The wheel of a classroom robot car needs a rim that pupils push on and pull off by hand. Measured from the wheel's middle plane: the gearbox shaft has its shoulder 18.5 mm inboard, then 8 mm of length at 5.4 mm across and 3.7 over the flats. Screw heads on the chassis reach to 14.1 mm inboard, at 22 mm from the axis. The hollow rubber tyre is 66 mm across and 26 wide, with beads of 47.8 mm free bore that stand 22.8 mm apart over their outer faces. It must stay on without glue. The wheel carries up to 2.7 N and 0.08 N m, indoors. At two a car, 20,000 are needed each year.

The tyre sets the outside. A seat of 49.6 mm stretches the beads by nearly 4%, and flanges of 53 mm, 1.6 thick, keep them in sideways. That groove needs slides in the mould, which 20,000 a year justifies. ABS is tough enough for knocks and takes a hand-fitted hub.

The rim is 26 mm wide like the tyre, so it clears the screw heads by 1.1 mm. Only the 8.6 mm hub goes further in, to meet the shoulder. Its socket has 0.05 mm of play, and four tapered crush ribs, 0.1 mm tight, do the gripping. I estimate a push of under 100 N, to be tested.

Five domed spokes join hub and barrel. They flare toward the hub and run into each other through 8 mm radii. Their wall is about 2 mm near the hub and grows to 3.3 mm at the tips, with a 1.3 mm rib behind each, so they stay stiff. The tips are thick enough to leave slight sink marks in the face, which harm only its looks. A ledge round the barrel carries their tips.

The model, in CadQuery:

```python
"""Rim."""

import math
import cadquery as cq

DRAFT = 1
TYRE_W = 26
TRACK = 133
RIM_R = 26.5
SEAT_R = 24.8
FLANGE_T = 1.6
BARREL_MOUTH_R, BARREL_R, LIP_R, LIP_EDGE = 23.4, 22.9, 23.9, 0.8
WINDOW_R, LEDGE_BACK, LEDGE_FACE, LEDGE_SLOPE = 21.2, 8, 9.3, 0.6  # a ledge round the barrel carries the spokes' tips
SPOKES, SPOKE_TIP, SPOKE_FLARE, SPOKE_END_R, VALLEY_R = 5, 5.2, 8.5, 22.1, 8
SPOKE_CROWN, SPOKE_END_FACE, SPOKE_WALL, SPOKE_BLEND, SPOKE_DRAFT = 12.6, 10.9, 2.1, 1.3, 3  # the star is domed, and its edges are round
DISH_R, DISH_FLOOR_R, DISH_FLOOR, CAP_R, CAP_FACE = 9.4, 6, 9.7, 4.7, 11.6
HUB_D, HUB_CORE_D, RIB_T, RIB_H = 8.6, 3.3, 1.3, (7, 2)  # the ribs' height at the hub and at the barrel
BOX_W = 18.7
SHAFT_D = 5.4
SHAFT_FLATS = 3.7
SHAFT_OUT = 9
SHAFT_FLAT_L = 8
SHAFT_END = BOX_W / 2 + SHAFT_OUT
SHAFT_SHOULDER = SHAFT_END - SHAFT_FLAT_L
HUB_PLAY, CRUSH, CRUSH_R, CRUSH_X, CRUSH_LEAD = 0.05, 0.1, 0.5, 1.2, 3  # only the crush ribs grip, so a hand fits and pulls a hub
DECK_T = 3
DECK_W = 100
BOX_Y = DECK_W / 2 - DECK_T - BOX_W / 2
HUB_END = BOX_Y + SHAFT_SHOULDER - TRACK / 2


def polar(radius, angle):
    return radius * math.cos(math.radians(angle)), radius * math.sin(math.radians(angle))


def rounded(points, corners):
    """A polygon with some round corners, each given as (point, radius)."""
    outline = cq.Sketch().polygon([*points, points[0]])
    for (x, y), radius in corners:
        outline = outline.reset().vertices(cq.selectors.NearestToPointSelector((x, y, 0))).fillet(radius)
    return outline.reset()


def turned(points):
    """A solid of revolution about Z, from the (radius, height) points of its section."""
    return cq.Workplane("XZ").polyline(points).close().revolve(360, (0, 0, 0), (0, 1, 0))


def flatted(diameter, flats, depth):
    """A round bar with two flats that face +y and -y."""
    return cq.Workplane("XY").circle(diameter / 2).extrude(depth).intersect(
        cq.Workplane("XY").rect(diameter + 1, flats).extrude(depth))


def hub_socket(depth):
    """What a hub leaves free for the TT shaft, from its mouth at z = 0 toward +z: two flats, each with two crush ribs that start as a taper."""
    crush_rib = turned([(0, 0), (CRUSH_R - 2 * CRUSH, 0), (CRUSH_R, CRUSH_LEAD), (CRUSH_R, CRUSH_LEAD + depth), (0, CRUSH_LEAD + depth)])
    socket = flatted(SHAFT_D + HUB_PLAY, SHAFT_FLATS + HUB_PLAY, depth)
    y = (SHAFT_FLATS - CRUSH + 2 * CRUSH_R) / 2
    for spot in ((-CRUSH_X, -y), (-CRUSH_X, y), (CRUSH_X, -y), (CRUSH_X, y)):
        socket = socket.cut(crush_rib.translate((*spot, 0)))
    return socket


def behind_spokes():
    """The room behind the star, out to the barrel: the back follows the dish at about one wall, and falls away from the dome toward the spokes' tips."""
    dish_back = DISH_FLOOR - SPOKE_WALL
    return turned([(0, -TYRE_W), (SEAT_R - 0.6, -TYRE_W), (SEAT_R - 0.6, LEDGE_BACK), (WINDOW_R - 0.5, LEDGE_BACK), (DISH_R + 1.5, SPOKE_CROWN - SPOKE_WALL),
                   (DISH_FLOOR_R + 1.5, dish_back), (0, dish_back)])


def spoke_star():
    """Five tapered spokes under one dome, round the dish and its cap."""
    flare = math.tan(math.radians(SPOKE_FLARE))
    root, foot = SPOKE_TIP + 2 * SPOKE_END_R * flare, DISH_FLOOR - SPOKE_WALL

    # the plan: two corners at each spoke's tip, and one in the valley to the next spoke
    half = math.pi / SPOKES
    valley_r = root / 2 / (math.sin(half) + math.cos(half) * flare)
    tip_r, tip_angle = math.hypot(SPOKE_END_R, SPOKE_TIP / 2), math.degrees(math.atan2(SPOKE_TIP / 2, SPOKE_END_R))
    corners = []
    for i in range(SPOKES):
        angle = 90 + i * 360 / SPOKES
        corners += [(polar(tip_r, angle - tip_angle), SPOKE_BLEND + 0.5),
                    (polar(tip_r, angle + tip_angle), SPOKE_BLEND + 0.5),
                    (polar(valley_r, angle + 180 / SPOKES), VALLEY_R)]
    plan = rounded([point for point, _ in corners], corners)
    star = cq.Workplane("XY", origin=(0, 0, foot)).placeSketch(plan).extrude(TYRE_W / 2 - foot, taper=SPOKE_DRAFT)

    dome = (
        cq.Workplane("XZ")
        .moveTo(0, SPOKE_CROWN)
        .lineTo(DISH_FLOOR_R, SPOKE_CROWN)
        .tangentArcPoint((BARREL_R, SPOKE_END_FACE), relative=False)
        .lineTo(BARREL_R, foot)
        .lineTo(0, foot)
        .close()
        .revolve(360, (0, 0, 0), (0, 1, 0))
    )
    star = star.intersect(dome)
    # the outline of the dome
    star = star.edges().filter(
        lambda e: e.BoundingBox().zmin > foot + 1
        and min(math.hypot(p.x, p.y) for p in (e.startPoint(), e.endPoint())) > DISH_R
    ).fillet(SPOKE_BLEND)

    dish = rounded(
        [(0, CAP_FACE), (CAP_R - 0.2, CAP_FACE), (CAP_R, DISH_FLOOR), (DISH_FLOOR_R + 0.6, DISH_FLOOR), (DISH_R, TYRE_W / 2), (0, TYRE_W / 2)],
        [((CAP_R - 0.2, CAP_FACE), 0.8), ((DISH_FLOOR_R + 0.6, DISH_FLOOR), 2)],
    )
    star = star.cut(cq.Workplane("XZ").placeSketch(dish).revolve(360, (0, 0, 0), (0, 1, 0)))
    # the lip of the dish
    star = star.edges().filter(
        lambda e: e.BoundingBox().zmin > CAP_FACE + 0.1
        and max(math.hypot(p.x, p.y) for p in (e.startPoint(), e.endPoint())) < DISH_R
    ).fillet(LIP_EDGE)
    return star.cut(behind_spokes())


def spoke_ribs():
    """A rib behind each spoke, from the hub to the barrel."""
    low = LEDGE_BACK - RIB_H[0]
    low_t = RIB_T - 2 * (SPOKE_CROWN - low) * math.tan(math.radians(DRAFT / 2))
    rib = (
        cq.Workplane("XZ")
        .polyline([(-RIB_T / 2, SPOKE_CROWN), (RIB_T / 2, SPOKE_CROWN), (low_t / 2, low), (-low_t / 2, low)])
        .close()
        .extrude(-RIM_R)
        .intersect(turned([(HUB_D / 2, low), (BARREL_MOUTH_R, LEDGE_BACK - RIB_H[1]), (BARREL_MOUTH_R, SPOKE_CROWN), (HUB_D / 2, SPOKE_CROWN)]))
        .intersect(behind_spokes())
    )
    return [rib.rotate((0, 0, 0), (0, 0, 1), i * 360 / SPOKES) for i in range(SPOKES)]


edge, inner, dish_back = TYRE_W / 2, TYRE_W / 2 - FLANGE_T, DISH_FLOOR - SPOKE_WALL
section = rounded(
    [(WINDOW_R, LEDGE_BACK), (BARREL_R, LEDGE_BACK), (BARREL_MOUTH_R, -edge), (RIM_R, -edge), (RIM_R, -inner), (SEAT_R, 0.1 - inner), (SEAT_R, inner - 0.1), (RIM_R, inner),
     (RIM_R, edge), (LIP_R, edge), (BARREL_R + 0.3, LEDGE_FACE + LEDGE_SLOPE), (WINDOW_R + 0.1, LEDGE_FACE)],
    [(point, LIP_EDGE) for point in (
        (BARREL_MOUTH_R, -edge), (RIM_R, -edge), (RIM_R, edge), (LIP_R, edge),
        (BARREL_R + 0.3, LEDGE_FACE + LEDGE_SLOPE), (WINDOW_R + 0.1, LEDGE_FACE))],
)
barrel = cq.Workplane("XZ").placeSketch(section).revolve(360, (0, 0, 0), (0, 1, 0))
hub = turned([(0, HUB_END), (HUB_D / 2, HUB_END), (HUB_D / 2 + 0.3, dish_back), (0, dish_back)])

rim = spoke_star().union(barrel).union(hub)
for rib in spoke_ribs():
    rim = rim.union(rib)
rim = rim.cut(hub_socket(SHAFT_FLAT_L + 0.5).translate((0, 0, HUB_END)))
mouth = rim.faces("<Z").val().innerWires()[0]
rim = rim.newObject(mouth.Edges()).chamfer(0.4)
rim = rim.cut(turned([(0, HUB_END), (HUB_CORE_D / 2 + 0.15, HUB_END), (HUB_CORE_D / 2 - 0.15, CAP_FACE - SPOKE_WALL), (0, CAP_FACE - SPOKE_WALL)]))

result = rim
```
